At the rear of each rubber track an idler wheel sits in a sliding fork, which tensions the track. The part is one side of that fork; 400 a year are needed. In mm from the idler's axis, aft and up positive:

- The 116 long axle is clamped between two such parts, by an M10 screw into each end.
- A cross plate, 116 wide and 10 thick, lies between them from -134 to -124 aft and from -35 to 25 up. They are welded to its edges.
- The fork slides 50 forward. The road wheels' tops then pass at -43.5.
- The track's inner face runs at radius 117.
- Load: 6.8 kN forward on the fork when a stone is caught, and side thrust in turns.
- Mud, water.

Half of the stone's load, 3.4 kN, runs straight along the arm, which suits a flat plate. I laser cut it from 6 mm S235. At 70 mm high it carries only 3,400 / 420 = 8 MPa; the thickness is there to keep the long arm stiff when the track pushes the idler sideways, and for a sound weld to the 10 mm cross plate.

The height of 35 mm either side of the axis covers the cross plate's edge, but for a rounded corner, and stays 8.5 mm above the road wheels when the fork is drawn in. The arm starts flush with the cross plate's front, 134 mm ahead of the axis, and ends 66 mm behind it. The rear corners are rounded to 28 mm and the front ones to 10, all well inside the track.

An 11 mm hole takes the axle's screw. A second hole, 8 mm, lies 21 mm below it. The arm is symmetrical through its thickness, so one piece serves both sides. It is powder coated after welding.

CAD program (FreeCAD, mm):

```python
"""Fork arm. Sketched about the idler's axis, with x aft and y up; z runs through the thickness."""

import FreeCAD as App
import Part
from FreeCAD import Vector

CLEAR = {4: 4.5, 5: 5.5, 6: 7, 10: 11, 12: 13.5}  # clearance holes
IDLER_AT = (549, 205)
YOKE_Y = 415
FORK_T = 6
FORK_H = 70
FORK_END_Y = 615
FORK_HOLE_AT = (0, -21)
FORK_HOLE_D = 8


def upright_edges(shape, x):
    """The straight edges through the thickness at x."""
    return [e for e in shape.Edges if abs(e.Length - FORK_T) < 1e-4 and abs(e.CenterOfMass.x - x) < 1e-4]


root, end = YOKE_Y - IDLER_AT[0], FORK_END_Y - IDLER_AT[0]
part = Part.makeBox(end - root, FORK_H, FORK_T, Vector(root, -FORK_H / 2, 0))
part = part.makeFillet(28, upright_edges(part, end))
part = part.makeFillet(10, upright_edges(part, root))
part = part.cut(Part.makeCylinder(CLEAR[10] / 2, FORK_T))
part = part.cut(Part.makeCylinder(FORK_HOLE_D / 2, FORK_T, Vector(*FORK_HOLE_AT, 0)))

result = part
Part.show(result)
```
